- Links a gripper's jaw to the piston above it; both slide together, at right angles to the pin.
- Heights are from the jaw's finger face, which a finger covers, so nothing may stand proud.
- Jaw: M6 x 0.75 thread 7 mm deep, a 118 degree conical seat at 8.3, then a 4 mm H7 hole up to 12.95.
- Body: the pin passes a slot 4.4 mm wide.
- Piston: a groove 4.1 mm wide with its floor at 23.75; the flank that pushes when closing starts at 21.3.
- Load: 71 N sideways, reversing each stroke, a couple of million cycles a year.
- Must come out from the finger face with a hand tool when seals are changed.
- 2,000 a year.

This is a short cantilever. The piston pushes at a height of about 22.3 mm, 9.3 mm above the jaw, so a 3.98 mm shank sees 71 x 9.3 / 6.2 = 107 MPa. 42CrMo4 bar, bought tempered to 30 HRC, takes that on every cycle and needs no hardening after turning.

Shank, cone and thread are cut in one chucking, which keeps the shank true to its seat. The cone stops the pin at a fixed height and the H7 hole holds it upright, so the thread only clamps. The lower end then sits 0.4 mm inside the finger face.

At 23.15 mm long, the pin ends 0.2 mm short of the groove's floor, and a 0.3 mm chamfer helps it in. A broached 3 mm hexagon socket, 3 mm deep, takes an ordinary key. The round hole under it goes 1 mm further, for the broach's chips.

The part in CadQuery (millimetres):

```python
"""Drive pin."""

from math import cos, radians, tan
import cadquery as cq

HEIGHT = 44
BOTTOM = 4  # the jaws stand this far below the body
TOP = BOTTOM + HEIGHT
LEAD_IN = 0.3  # chamfer at the pin's tip
PITCH = {2: 0.4, 4: 0.7, 5: 0.8, 6: 0.75, 18: 1}  # metric threads; M6 and M18 are fine
BORE_Z = TOP - 22
CLEAR = 0.2  # between faces that pass without guiding
DRIVE_D = 4
DRIVE_PLAY = 0.02
DRIVE_Z = 0.4
DRIVE_THREAD, DRIVE_THREAD_L, DRIVE_COLLAR_D, DRIVE_SEAT_Z, SEAT_ANGLE = 6, 5.4, 5, 8.3, 118
SOCKET_AF, SOCKET_DEPTH, CHIP_ROOM = 3, 3, 1
GROOVE_ROOT = 4.5
DRIVE_L = BORE_Z - GROOVE_ROOT / 2 - CLEAR - DRIVE_Z


def core(thread):
    return round(thread - PITCH[thread], 1)


def drive_pin_steps():
    """The drive pin's outside from its socket, as (diameter, z)."""
    shank, chamfer_l = DRIVE_D - DRIVE_PLAY, (DRIVE_THREAD - DRIVE_COLLAR_D) / 2
    seat = [(d, DRIVE_SEAT_Z - DRIVE_Z + (core(DRIVE_THREAD) - d) / 2 / tan(radians(SEAT_ANGLE / 2))) for d in (DRIVE_COLLAR_D, shank)]
    return [(DRIVE_COLLAR_D, 0), (DRIVE_THREAD, chamfer_l), (DRIVE_THREAD, DRIVE_THREAD_L - chamfer_l), (DRIVE_COLLAR_D, DRIVE_THREAD_L),
            *seat, (shank, DRIVE_L - LEAD_IN), (shank - 2 * LEAD_IN, DRIVE_L)]


def turned(steps):
    """The half section of a turned piece."""
    return cq.Workplane("XZ").polyline([(0, 0), *[(d / 2, z) for d, z in steps], (0, steps[-1][1])]).close()


drive_pin = (
    turned(drive_pin_steps())
    .revolve(360, (0, 0, 0), (0, 1, 0))
    .cut(cq.Workplane("XY").polygon(6, SOCKET_AF / cos(radians(30))).extrude(SOCKET_DEPTH))
    .cut(cq.Workplane("XY").circle(SOCKET_AF / 2).extrude(SOCKET_DEPTH + CHIP_ROOM))
)

result = drive_pin
```
